Between a toy quadcopter's foam body and its sensor dome goes this part. It clamps the foam, carries the sensor board and holds the dome, which snaps on and must survive a 1 m drop.

Datum: the foam's top face at the centre, Z up, mm. The foam has a 23 passage in the middle; outside it, four pads stand 0.6 proud between 38 and 73 degrees in each quadrant, to be pressed flat. Two frame pillars, 3.2 across, end at Z -7.6 at (-5, 7) and (7, -5), for 1.4 x 4 screws with 2.7 heads.

The dome's inside radius is 14.4 at Z 0 and 14.2 at Z 1.3. It has windows 5 wide on ±X and ±Y, from Z 1.3 to 3. The sensor board, 24.6 across, lies with its underside at Z 3.6 and has 1.4 holes at (10, 0) and (0, 10). Four ribs inside the dome, 0.25 above the board, keep it from lifting. A connector 4 square rises at (5.6, 5.6). A pressure sensor below needs air. 100,000 a year.

One ABS injection moulding does all three jobs: a 1 mm plate, 28.4 mm across, with wells below and springs above.

The wells, 5.5 mm wide, go down through the foam's passage to the pillars, so that 4 mm screws reach. A 1 mm skirt round each pillar's top locates the part. Tightening presses the foam's pads flat under the solid parts of the plate.

At the rim four curved arms, 1 mm thick, carry hooks for the dome's windows. Each hook reaches radius 14.65, 0.4 mm into the dome's wall. It is 16 degrees wide and all of it must pass that wall, so the edge nearer the arm's root, about 6.5 mm from it, sets the bend. Strain is 1.5 x 1 x 0.42 / 6.5² = 1.5%, safe for a dome that snaps on once, as ABS yields at about 2%. The plate is cut away under the free arms, so that they can move and the mould can form the hooks without slides.

Four rests hold the board at Z 3.6, and 1.2 mm pins on two of them set its angle. A 7 mm opening lets the air through, and a square one the connector.

CAD program (CadQuery, mm):

```python
"""Dome base."""

import math
import cadquery as cq

FRAME_Z = 14  # underside of the frame above the floor
DOME_Z = 40.6  # the dome's seat above the floor: the datum of the dome and its base
WALL = 1
ROOT_R = 0.3  # inside corners of the mouldings
LEAD_IN = 0.3
DRAFT = 1
SEAT_DRAFT = 0.5
PLAY = 0.25  # a side, between mouldings that move
FIT = 0.1  # a side, between mouldings that locate each other
CLEAR_D = 1.6
COUNTERBORE_D = 3.2
PILLARS, PILLAR_D, PILLAR_H = [(-5, 7), (7, -5)], 3.5, 19  # carry the dome base; they stand off its centre, and the stacking header passes it one way only
STACK_AT = (5.6, 5.6)
STACK_PITCH = 2
CATCH_WINDOW_Z = 1.3
BASE_D, BASE_RIM_R, BASE_RIM_H = 28.4, 13.7, 2.8
HOOK_R, HOOK_ANGLE, SPRING_END, SPRING_ROOT, SPRING_GAP = 14.65, 8, -10, 36, 5
WELL_D, WELL_SKIRT = 5.5, 1
OPENING_D = 7  # lets the barometer breathe
REST_R, REST_D, REST_PIN_D, REST_PIN_L = 10, 2.4, 1.2, 1.2
DOME_BOARD_Z = 3.6
WELL_FLOOR = FRAME_Z + PILLAR_H - DOME_Z


def lean(height, angle=DRAFT):
    """How far a drafted wall leans over that height."""
    return height * math.tan(math.radians(angle))


def sector(inner, outer, start, end, height):
    def at(radius, angle):
        return radius * math.cos(math.radians(angle)), radius * math.sin(math.radians(angle))

    middle = (start + end) / 2
    return (
        cq.Workplane("XY")
        .moveTo(*at(inner, start))
        .lineTo(*at(outer, start))
        .threePointArc(at(outer, middle), at(outer, end))
        .lineTo(*at(inner, end))
        .threePointArc(at(inner, middle), at(inner, start))
        .close()
        .extrude(height)
    )


spring = BASE_RIM_R - WALL
depth, pillar = WELL_SKIRT - WELL_FLOOR, PILLAR_D / 2 - lean(PILLAR_H, SEAT_DRAFT)
header = 2 * STACK_PITCH + 3 * PLAY

base = cq.Workplane("XY").circle(BASE_D / 2).circle(OPENING_D / 2).extrude(WALL)
base = base.cut(
    cq.Workplane("XY")
    .box(header, header, WALL, centered=(True, True, False))
    .edges("|Z")
    .fillet(ROOT_R)
    .translate((*STACK_AT, 0))
)
slot = sector(spring - WALL, BASE_D, SPRING_END - SPRING_GAP, SPRING_ROOT, WALL)
for k in range(4):
    base = base.cut(slot.rotate((0, 0, 0), (0, 0, 1), 90 * k))

# four curved spring arms, each with a hook for a window of the dome
arm = sector(spring, BASE_RIM_R, SPRING_END, 90 + SPRING_END - SPRING_GAP, BASE_RIM_H)
hook = (
    cq.Workplane("XZ")
    .polyline([
        (spring, CATCH_WINDOW_Z),
        (HOOK_R, CATCH_WINDOW_Z),
        (HOOK_R, CATCH_WINDOW_Z + LEAD_IN),
        (BASE_RIM_R, BASE_RIM_H),
        (spring, BASE_RIM_H),
    ])
    .close()
    .revolve(2 * HOOK_ANGLE, (0, 0), (0, 1))
)
for k in range(4):
    base = base.union(arm.rotate((0, 0, 0), (0, 0, 1), 90 * k))
    base = base.union(hook.rotate((0, 0, 0), (0, 0, 1), 90 * k - HOOK_ANGLE))

# rests for the dome board; two pins clock it
rests = [(REST_R, 0), (0, REST_R), (-REST_R, 0), (0, -REST_R)]
for x, y in rests:
    base = base.union(cq.Solid.makeCone(REST_D / 2, REST_D / 2 - lean(DOME_BOARD_Z), DOME_BOARD_Z, cq.Vector(x, y, 0)))
for x, y in rests[:2]:
    base = base.union(cq.Solid.makeCone(REST_PIN_D / 2, REST_PIN_D / 2 - FIT, REST_PIN_L, cq.Vector(x, y, DOME_BOARD_Z)))

# two wells reach down to the frame's pillars
for x, y in PILLARS:
    bottom = cq.Vector(x, y, -depth)
    base = (
        base.union(cq.Solid.makeCone(WELL_D / 2 - lean(depth, SEAT_DRAFT), WELL_D / 2, depth, bottom))
        .cut(cq.Solid.makeCone(COUNTERBORE_D / 2, COUNTERBORE_D / 2 + lean(-WELL_FLOOR, SEAT_DRAFT), -WELL_FLOOR, cq.Vector(x, y, WELL_FLOOR + WALL)))
        .cut(cq.Solid.makeCone(pillar + 2 * FIT, pillar + FIT, WELL_SKIRT, bottom))
        .cut(cq.Solid.makeCylinder(CLEAR_D / 2, depth, bottom))
    )
base = (
    base.edges("%CIRCLE")
    .filter(lambda edge: abs(edge.radius() - WELL_D / 2) < 1e-3 and abs(edge.Center().z) < 1e-3)
    .fillet(ROOT_R)
)

result = base
```
